Please design the right flank of a small walking robot's torso. It closes the body, carries the shoulder bearing and lets the winding key through.

Datum: top back corner of the torso's envelope, first number down, second forward, in mm. The outline runs (0, 3.5), (0, 26), (17, 34), (32, 34), (37, 29), (37, 3.5), (33.5, 0), (3.5, 0).

Front and back panels of 0.25 mm sheet wrap that outline, except its bottom edge from (37, 29) to (37, 3.5), which is open for the legs. Their flat parts end 3.2 mm inside your outer face, and from there flaps slope inward beneath your edge. They have windows 2.7 mm wide at (0, 16), (4.1, 27.9), (13.6, 32.4), (24.5, 34), (34.5, 31.5), (26.5, 0) and (10.5, 0).

The shoulder bush, 4.2 mm outside, sits at (13, 15.3). The key turns about (23.5, 16), and its corners sweep a 5.9 mm circle. Posing the arm pushes the bush sideways with about 4 N. Indoor use, on view; 50,000 a year, with little bench time.

The side has to locate two panels and lock them with little hand work, so I make it a shallow tray, stamped from 0.25 mm DC01 and painted. Each of the eight edges gets its own flange, turned in to 2.4 mm from the outer face. The flanges stop short of the corners, so no corner has to be drawn. They cover the edges of the panels' sloping flaps, and leave a groove 0.8 mm wide in view along the joint.

Seven lugs, 2.4 mm wide, stand on the flanges opposite the windows, with 0.15 mm of play at each side. They stay straight until the panels are in place, then fold 90° into the windows. That closes the body without screws, which 0.25 mm sheet could not hold.

The shoulder hole is 4.3 mm, for the 4.2 mm bush. The key hole is 6.5 mm, which leaves 0.3 mm round the key's corners.

The part in FreeCAD (millimetres):

```python
"""Right side. x is the brief's first number less 37, so x = 0 is the torso's bottom; y is its second number.
The outer face is z = 0, and the flanges run inward, toward -z."""

import FreeCAD as App
import Part
from FreeCAD import Vector
from math import atan2, cos, degrees, dist, pi, radians, sin, tan

TIN = 0.25
TIN_R = 0.25
TAB_W = 2.4
TORSO = [(-37, 3.5), (-37, 26), (-20, 34), (-5, 34), (0, 29), (0, 3.5), (-3.5, 0), (-33.5, 0)]
TOP, CHEST, BELLY, WAIST, UNDER, SEAT, BACK, NAPE = range(8)
LUGS = {TOP: [12.5], CHEST: [4.5, 15], BELLY: [7.5], WAIST: [3.5], BACK: [7, 23]}
RIM = 2.4
LUG = 0.55
KEY_HOLE = 6.5
SHOULDER = (-24, 15.3)
BUSH_D = 4.2
ARBOR = (-13.5, 16)
PLAY = 0.1


def polar(r, angle, about=(0, 0)):
    return about[0] + r * cos(radians(angle)), about[1] + r * sin(radians(angle))


def outline(corners):
    """A face through corners (u, v) or (u, v, radius)."""
    points = [Vector(c[0], c[1], 0) for c in corners]
    n = len(points)
    starts, mids, ends = [], [], []
    for i, c in enumerate(corners):
        p = points[i]
        if len(c) > 2 and c[2]:
            a = (points[i - 1] - p).normalize()
            b = (points[(i + 1) % n] - p).normalize()
            half = a.getAngle(b) / 2
            starts.append(p + a * (c[2] / tan(half)))
            mids.append(p + (a + b).normalize() * (c[2] / sin(half) - c[2]))
            ends.append(p + b * (c[2] / tan(half)))
        else:
            starts.append(p)
            mids.append(None)
            ends.append(p)
    edges = []
    for i in range(n):
        if mids[i] is not None:
            edges.append(Part.Arc(starts[i], mids[i], ends[i]).toShape())
        edges.append(Part.LineSegment(ends[i], starts[(i + 1) % n]).toShape())
    return Part.Face(Part.Wire(edges))


def box(u0, u1, v0, v1, r=0):
    """Corners of a rectangle, rounded at v1."""
    return [(u0, v0), (u1, v0), (u1, v1, r), (u0, v1, r)]


def wall(plane, corners, t=TIN):
    return outline(corners).extrude(Vector(0, 0, t)).transformed(plane.toMatrix())


def edge(plane, u, v, way=90):
    return plane * App.Placement(Vector(u, v, 0), App.Rotation(Vector(0, 0, 1), way - 90))


def setback(angle, t=TIN, r=TIN_R):
    return (r + t * (angle > 0)) * tan(radians(abs(angle)) / 2)


def fold(at, spans, angle, t=TIN, r=TIN_R):
    """Bends the spans of an edge toward its +z (or -z), and gives the bends and the plane of the next wall."""
    centre = Vector(0, 0, t + r if angle > 0 else -r)
    axis = Vector(1 if angle > 0 else -1, 0, 0)
    bends = []
    for a, b in spans:
        section = Part.Face(Part.makePolygon([Vector(a, 0, 0), Vector(a, 0, t), Vector(b, 0, t), Vector(b, 0, 0), Vector(a, 0, 0)]))
        bends.append(section.revolve(centre, axis, abs(angle)).transformed(at.toMatrix()))
    turn = App.Placement(centre, App.Rotation(Vector(1, 0, 0), angle)) * App.Placement(-centre, App.Rotation())
    return bends, at * turn


def torso_edge(k):
    """Start, direction and length of an edge of the torso's side, and the angles that it turns through at both ends."""
    way = lambda i: degrees(atan2(TORSO[(i + 1) % 8][1] - TORSO[i % 8][1], TORSO[(i + 1) % 8][0] - TORSO[i % 8][0]))
    return TORSO[k], way(k), dist(TORSO[k], TORSO[(k + 1) % 8]), (way(k - 1) - way(k)) % 360, (way(k) - way(k + 1)) % 360


def make_left_side(folded=True):
    inset = TIN + TIN_R
    corners = []
    walls = []
    for k in range(8):
        start, way, length, before, after = torso_edge(k)
        foot = polar(inset, way - 90, start)
        corners.append(polar(setback(before), way, foot))
        span = setback(before) + TIN, length - setback(after) - TIN
        bends, rim = fold(edge(App.Placement(), *foot, way + 90), [span], 90)
        walls += bends
        walls.append(wall(rim, box(*span, 0, RIM - inset, TIN)))
        for at in LUGS.get(k, []):
            lug = edge(rim, at, RIM - inset)
            if folded:
                bends, tab = fold(lug, [(-TAB_W / 2, TAB_W / 2)], 90)
                walls += bends
                walls.append(wall(tab, box(-TAB_W / 2, TAB_W / 2, 0, LUG, TIN)))
            else:
                walls.append(wall(lug, box(-TAB_W / 2, TAB_W / 2, 0, LUG + pi / 2 * (TIN_R + TIN / 2), TIN)))
    side = wall(App.Placement(), corners[::-1])
    side = side.cut(Part.makeCylinder((BUSH_D + PLAY) / 2, 3 * TIN, Vector(*SHOULDER, -TIN)))
    return side.multiFuse(walls).removeSplitter()


folded = True

side = make_left_side(folded).mirror(Vector(0, 0, 0), Vector(0, 0, 1))
side = side.cut(Part.makeCylinder(KEY_HOLE / 2, 3 * TIN, Vector(*ARBOR, -2 * TIN)))

result = side
Part.show(result)
```
